This shaft carries the rubber roller that feeds paper past a thermal print head. All positions are from the middle of the print width. The roller is 80 mm long and 14 mm across, moulded on and centred, and the head presses on it evenly with 18 N. Plain bearings with 4.15 mm bores reach from 42.0 to 50.1 mm on both sides and are held at about 48 mm. On the right a 4 mm wide gear starts at 50.3 mm; its 4.04 mm bore has a flat 1.53 mm from the axis and passes on up to 180 mN·m before the motor stalls. The shaft must stay put endwise between the bearings and keep the gear on. It turns at up to 205 rev/min, indoors, in paper dust, and 50,000 are needed a year.

Even print needs a line that doesn't bow, so the part under the rubber should be stout. With 18 N spread over a span of 96 mm, a 6 mm steel core bows about 0.02 mm. At 4 mm it would bow five times as much. I take 6 mm bar in 303 stainless, which cuts freely and doesn't rust in use, and leave the core at bar size.

Only the ends are turned, to 3.97 mm, which gives 0.18 mm of play in the bearings. The shoulders at 41.8 mm stand 0.2 mm off them. The 9 N at each end bends the journal at its shoulder with about 9 MPa, and a stalled motor twists its round part with about 15.

Grooves 3.2 mm across take E-clips: on the left just outside the bearing, on the right just outside the gear. A flat milled 1.5 mm from the axis drives the gear. It runs out to the end of the shaft, so the gear slides straight on.

The model, in CadQuery:

```python
"""Platen shaft."""

import cadquery as cq

CHASSIS_T = 1.5
CHASSIS_X = 47.3
OUTSIDE_X = CHASSIS_X + CHASSIS_T
ROD_D = 4
GROOVE_D = 3.2
GROOVE_W = 0.7
CLIP_T = 0.6
CORE_D = 6
SHOULDER_X = 41.8
FLAT = 1.5
FACE = 4
GEAR_X = OUTSIDE_X + 1.5
CLIP_X = GEAR_X + FACE + 0.2

PIN_END = 1.8
SHAFT_ENDS = (-GEAR_X - PIN_END, CLIP_X + PIN_END)
SHAFT_GROOVES = (-GEAR_X - CLIP_T / 2, CLIP_X + CLIP_T / 2)
JOURNAL = ROD_D - 0.03

shaft = (
    cq.Workplane("XY", origin=(0, 0, SHAFT_ENDS[0]))
    .circle(JOURNAL / 2)
    .extrude(SHAFT_ENDS[1] - SHAFT_ENDS[0])
    .faces("<Z or >Z")
    .edges()
    .chamfer(0.3)
)
core = cq.Workplane("XY").circle(CORE_D / 2).extrude(SHOULDER_X, both=True)
shaft = shaft.union(core)

for z in SHAFT_GROOVES:
    groove = (
        cq.Workplane("XY", origin=(0, 0, z - GROOVE_W / 2))
        .circle(CORE_D / 2)
        .circle(GROOVE_D / 2)
        .extrude(GROOVE_W)
    )
    shaft = shaft.cut(groove)

flat = (
    cq.Workplane("XY")
    .box(5 - FLAT, 10, 60 - GEAR_X, centered=(False, True, False))
    .translate((FLAT, 0, GEAR_X))
)

result = shaft.cut(flat)
```
